- Two of these close the outer shell of a low mobile robot, 850 x 660 mm with 85 mm corners. 400 a year.
- Datum: robot centre, heights from the floor. The shell runs from 25 mm to the deck's top at 198.
- Base plate, 25 to 33 mm high: its tabs come through flush at the sides (30 wide, 200 each way from the middle) and at the ends (60 wide, central).
- Wheel: 150 across, axle at 75 height, mid-side, moving 7 up and down.
- Each end: a panel 340 x 66, centred at 155 height. Its M4 screws, 184 each way from the middle and 16 above and below that height, go into clinch nuts in the shell.
- Each corner: a light strip 12 high at 139.
- One safety scanner per half, 43 behind one end face and 137 off centre, looks out at 100 height.
- Bumper rail: M4 screws at 41 height go through the shell into the welded frame, 140 and 260 each way from the middle of the sides, 60 and 205 each way from the middle of the ends. At the same height the bumper's lead comes in through a grommet, 105 from mid-side towards the scanner's end.
- It must come off sideways for service.

Split at the middle of both ends, the shell becomes two identical pieces, the second turned half round. Each is one strip of 2 mm DC01, about 1.43 m long and 173 high. All openings are laser-cut in the flat, then the two corners are rolled to 85 mm.

The wheel arch is 164 wide, with its centre 4 mm above the axle. That leaves 11 mm over the tyre, and 4 when the wheel rises by 7. Notches at the lower edge stand on the base plate's tabs, which carry and locate the wall. Light slots 18 high run round each corner and 20 mm beyond.

The scanner's slot, 224 × 20 mm, gives it a view of about 137 degrees. Between it and the panel's window only 11 mm of sheet remain, and above the window at each end just a free tongue, 9 mm high and 171 long, so the piece needs care until it is fitted. Screw holes for the bumper are 5 mm, wide enough for the welded frame's scatter. Outline edges are broken 0.3 mm for the hands.

CAD program (build123d, mm):

```python
"""Wall half. The right half; the left one is the same piece turned round. Drawn from its lower edge, 25 above the floor."""

import math
from build123d import *

def pair_of(pitch):
    return [(-pitch / 2, 0), (pitch / 2, 0)]


EDGE_BREAK = 0.3
SHEET, BEND_R = 2, 2  # the wall's thickness; the radius of the panel's bends and of the corners of its window and the scanner's slot
LENGTH, WIDTH, CORNER_R = 850, 660, 85
GROUND_CLEARANCE = 25
DECK_Z = 198
INNER_R = CORNER_R - SHEET
WALL_H = DECK_Z - GROUND_CLEARANCE
WALL_SEAM = 1.5
ARCH_W = 164
ARCH_RISE = 4  # the arch's centre stands above the axle, for the wheel's travel
TAB_L, TAB_X, TAB_PLAY = 30, 200, 0.2  # the wall stands on tabs of the base plate
LIGHT_Z, LIGHT_H, LIGHT_RUN = 139, 18, 20  # the slot runs on past each end of the corner
WALL_HOLE = 5
LOW_SCANNER_WINDOW = (56, 22)
LOW_SLOT_Y, LOW_SLOT_L, LOW_SLOT_H = -124, 224, 20
PANEL_L = 340
PANEL_H = 66
PANEL_Z = 155
WINDOW_L, WINDOW_H = PANEL_L + 2 * BEND_R, PANEL_H + 2
PANEL_SCREW_Y, PANEL_SCREW_Z = 184, 16
CLINCH_HOLE = 5.4
BUMPER_Z = 41
RAIL_SCREW_X, RAIL_SCREW_Y = (140, 260), (60, 205)
BUMPER_LEAD_X = 105
GROMMET_HOLE = 8
WHEEL_D = 150
AXLE_Z = WHEEL_D / 2
BASE_T = 8


def folded(t, radius, *corners):
    """The section of a strip that is bent square at the corners of its middle line."""
    points = [Vector(corner) for corner in corners]
    ways = [(b - a).normalized() * t / 2 for a, b in zip(points, points[1:])]
    mitres = [Vector(-way.Y, way.X) for way in (ways[0], *[a + b for a, b in zip(ways, ways[1:])], ways[-1])]
    with BuildSketch() as section:
        Polygon(*[p - m for p, m in zip(points, mitres)], *[p + m for p, m in zip(points, mitres)][::-1], align=None)
        for corner, before, after in zip(points[1:], ways, ways[1:]):
            for side, r in ((-1, radius + t), (1, radius)):
                fillet(section.vertices().sort_by_distance(corner + (after - before) * side)[0], r)
    return section.sketch


def wall_sheet():
    """The wall's half with its edges as they are cut."""
    side, end = Plane.XZ.offset(WIDTH / 2), Plane.YZ
    with BuildPart() as wall:
        with BuildSketch():
            x, y = (LENGTH - SHEET) / 2, (WIDTH - SHEET) / 2
            add(folded(SHEET, INNER_R, (-x, -WALL_SEAM / 2), (-x, -y), (x, -y), (x, -WALL_SEAM / 2)))
        extrude(amount=WALL_H)
        with BuildSketch(side):
            SlotCenterToCenter(2 * (AXLE_Z + ARCH_RISE - GROUND_CLEARANCE), ARCH_W, rotation=90)
            with Locations(*pair_of(2 * TAB_X)):
                Rectangle(TAB_L + 2 * TAB_PLAY, 2 * BASE_T)
            with Locations(*[(s * x, BUMPER_Z - GROUND_CLEARANCE) for s in (-1, 1) for x in RAIL_SCREW_X]):
                Circle(WALL_HOLE / 2)
            with Locations((BUMPER_LEAD_X, BUMPER_Z - GROUND_CLEARANCE)):
                Circle(GROMMET_HOLE / 2)
        extrude(amount=-SHEET, mode=Mode.SUBTRACT)
        with Locations(*[(s * LENGTH / 2, -WIDTH / 2, LIGHT_Z - GROUND_CLEARANCE) for s in (-1, 1)]):
            Box(2 * (CORNER_R + LIGHT_RUN), 2 * (CORNER_R + LIGHT_RUN), LIGHT_H, mode=Mode.SUBTRACT)
        with BuildSketch(end):
            Rectangle(2 * (TAB_L + TAB_PLAY), 2 * BASE_T)
            with Locations((0, PANEL_Z - GROUND_CLEARANCE)):
                RectangleRounded(WINDOW_L, WINDOW_H, BEND_R)
                with Locations((-PANEL_SCREW_Y, -PANEL_SCREW_Z), (-PANEL_SCREW_Y, PANEL_SCREW_Z)):
                    Circle(CLINCH_HOLE / 2)
            with Locations(*[(-y, BUMPER_Z - GROUND_CLEARANCE) for y in RAIL_SCREW_Y]):
                Circle(WALL_HOLE / 2)
        extrude(amount=LENGTH, both=True, mode=Mode.SUBTRACT)
        with BuildSketch(end):  # for the low scanner
            with Locations((LOW_SLOT_Y, BASE_T + LOW_SCANNER_WINDOW[0] + LOW_SCANNER_WINDOW[1] / 2)):
                RectangleRounded(LOW_SLOT_L, LOW_SLOT_H, BEND_R)
        extrude(amount=LENGTH, mode=Mode.SUBTRACT)
    return wall.part


with BuildPart() as wall:
    add(wall_sheet())
    cut_faces = [face for face in wall.faces() if face.area < SHEET * face.outer_wire().length]
    outlines = {edge for face in cut_faces for edge in face.edges() if not edge.is_closed and not math.isclose(edge.length, SHEET)}
    chamfer(outlines, EDGE_BREAK)  # brushed by hand in the flat; the holes stay sharp for the clinch nuts

result = wall.part
```
